Two pumps of 0.39 kg and a 0.1 kg flow meter hang as one module ahead of and under the tank of a spraying quadcopter, on a carrier made 500 times a year. Measured down from the frame's lower deck and forward from the frame's centre, in mm, the deck offers M4 threads at x ±30 and ±70, y 138; the pumps' tops lie at depth 205.5, with M4 threads at x ±86 and ±110, y 42 and 72, and their bodies reach from y -43 to 80. The meter faces forward with two 3.4 holes at x ±34, depth 123.5. The tank's front is at y 116 and its flat bottom at depth 194.5, below which a funnel narrows toward the middle, from 176 wide there to 56 at depth 220.5, and a filter 44 across runs forward on the centreline at depth 231.5; expect shaking, rain and spilled chemicals.

One bent sheet can reach from the deck down past the tank and back under it: a Z of 3 mm 5052-H32, laser-cut, bent and anodised. No tool is needed for 500 a year.

The upright web stands at y = 123, which leaves 7 mm to the tank. The feet turn back under it at a depth of 202.5 mm, 8 mm below its bottom. They are 44 mm wide and start 76 mm from the centre. There the funnel's slope passes only 2.8 mm above them, and a pump's weight alone bends the sheet by about 1 mm, so after a landing of some 4 g bare feet would spring up and strike the tank with a metal edge. Each foot therefore carries a strip of EPDM rubber 2 mm thick, 5 mm wide and 40 mm long, glued on top after anodising, along its inner edge from the rear end, to take that knock. The strip stands 0.8 mm below the slope, or about 1.8 mm once the pump hangs on the foot, so whatever shakes the foot up, the rubber meets the tank first. It ends 1.2 mm short of the 7.6 mm heads of the inner pump screws.

Each pump hangs from its foot like a weight on a cantilever. With its centre about 105 mm behind the web, the bend sees 3.8 N x 105 / 66 mm3 = 6 MPa at rest, so even a hard landing stays far from the 193 MPa yield.

Between the two legs the web is cut away below the meter, where it has nothing to hold. A 50 mm window higher up saves weight. The meter's screws enter M3 clinch nuts in the web, because the tank leaves no room for a spanner behind it.

The model, in build123d:

```python
"""Pump bracket, where it hangs in the aircraft: z counts up from the ground, and the lower deck's underside, from which the depths are measured, is at z = 462.5."""

import math
from collections import namedtuple
from build123d import *

ARM_Z = 490
CLEAR = {3: 3.4, 4: 4.5, 5: 5.5, 6: 6.6}
PITCH = {3: 0.5, 4: 0.7, 5: 0.8, 6: 1.0}
BEAM_X = 146
BEAM_W = 30
BEAM_H = 50
BAY_X = BEAM_X - BEAM_W / 2
DECK_T = 2.5
FLOOR_Z = ARM_Z - BEAM_H / 2
UNDER_Z = FLOOR_Z - DECK_T
CROSS_W = 20
CROSS_SCREWS_X = (30, 70, 105)
CLINCH_HOLE = {3: 4.2, 5: 6.4}
End = namedtuple("End", "turn start tip plan roof pillars stay")
COVER_X = 172
HEAD = End(0, 128, 385, [(COVER_X, 305, 60), (112, 385, 40)], [(128, 557), (255, 554), (385, 535)], [(152, 276), (62, 360)], (22, 24))
OUTLET_Z = 231
PUMP_X = 98
PUMP_H = 52
PUMP_SCREWS = [(-12, 42), (12, 42), (-12, 72), (12, 72)]
HANGER_T, WEB_Y, FOOT_Y = 3, 123, 30
METER_Z = 339
METER_SCREWS_X = 34
Y = Vector(0, 1, 0)
Z = Vector(0, 0, 1)
UP = (Align.CENTER, Align.CENTER, Align.MIN)
CUT = Mode.SUBTRACT
SIDES = (1, -1)
CORNERS = [(1, 1), (-1, 1), (-1, -1), (1, -1)]


def four(x, y):
    return [(sx * x, sy * y) for sx, sy in CORNERS]


def pairs(points):
    return [(side * x, y) for x, y in points for side in SIDES]


def mirrored(half):
    """A whole outline from its half on the +u side."""
    return [*half, *[(-p[0], *p[1:]) for p in reversed(half)]]


def rounded(w, h, r, u=0, v=0):
    return [(u + a, v + b, r) for a, b in four(w / 2, h / 2)]


def outline(points, plane=Plane.XY):
    """A sketch through corners (u, v) or (u, v, radius)."""
    with BuildSketch(plane) as sketch:
        Polygon(*[p[:2] for p in points], align=None)
        for r in sorted({p[2] for p in points if len(p) > 2 and p[2]}):
            fillet([v for v in sketch.vertices() if any(p[2:] == (r,) and math.dist(p[:2], (v.X, v.Y)) < 1e-6 for p in points)], r)
    return sketch.sketch


def seat(at, up=Z):
    return Plane(Vector(at), z_dir=Vector(up)).location


Bore = namedtuple("Bore", "at along d depth kind", defaults=["plain"])
DRILL_POINT = 0.3
SINK_D = 9


def drill(bores):
    for d, depth, kind in dict.fromkeys(bore[2:] for bore in bores):
        with Locations(*[seat(bore.at, bore.along) for bore in bores if bore[2:] == (d, depth, kind)]):
            Cylinder(d / 2, depth, align=UP, mode=CUT)
            if kind == "sunk":
                Cone(SINK_D / 2, d / 2, (SINK_D - d) / 2, align=UP, mode=CUT)
            if kind in ("blind", "point"):
                core, end = (d - PITCH[d], depth + 4 * PITCH[d]) if kind == "blind" else (d, depth)
                Cylinder(core / 2, end, align=UP, mode=CUT)
                with Locations((0, 0, end)):
                    Cone(core / 2, 0, DRILL_POINT * core, align=UP, mode=CUT)


PUMP_TOP = OUTLET_Z + PUMP_H / 2
WEB_FRONT = WEB_Y + HANGER_T
FLANGE_END = HEAD.start + CROSS_W
PUMP_FOOT_W = 44  # a rubber strip, 2 x 5 x 40, is glued on top along each foot's inner edge, under the tank's funnel
WEB_OUTLINE = mirrored([(85, UNDER_Z), (85, 420), (PUMP_X + PUMP_FOOT_W / 2, 330), (PUMP_X + PUMP_FOOT_W / 2, PUMP_TOP), (PUMP_X - PUMP_FOOT_W / 2, PUMP_TOP), (PUMP_X - PUMP_FOOT_W / 2, 280), (55, 305)])
WEB_WINDOW = rounded(50, 50, 12, 0, 395)
PUMP_SPOTS = [(side * PUMP_X + x, y) for side in SIDES for x, y in PUMP_SCREWS]
PUMP_HANGER_SPOTS = pairs([(x, HEAD.start + CROSS_W / 2) for x in CROSS_SCREWS_X[:2]])

t = HANGER_T
section = [(FLANGE_END, UNDER_Z), (WEB_Y, UNDER_Z, 2 * t), (WEB_Y, PUMP_TOP + t, t), (FOOT_Y, PUMP_TOP + t), (FOOT_Y, PUMP_TOP), (WEB_FRONT, PUMP_TOP, 2 * t), (WEB_FRONT, UNDER_Z - t, t), (FLANGE_END, UNDER_Z - t)]
with BuildPart() as bracket:
    extrude(outline(section, Plane.YZ), BAY_X, both=True)
    extrude(outline(WEB_OUTLINE, Plane.XZ), 2 * FLANGE_END, both=True, mode=Mode.INTERSECT)
    extrude(outline(WEB_WINDOW, Plane.XZ), 2 * FLANGE_END, both=True, mode=CUT)
    drill([Bore((x, y, UNDER_Z), -Z, CLEAR[4], t) for x, y in PUMP_HANGER_SPOTS])
    drill([Bore((x, y, PUMP_TOP), Z, CLEAR[4], t) for x, y in PUMP_SPOTS])
    drill([Bore((side * METER_SCREWS_X, WEB_Y, METER_Z), Y, CLINCH_HOLE[3], t) for side in SIDES])

result = bracket.part
```
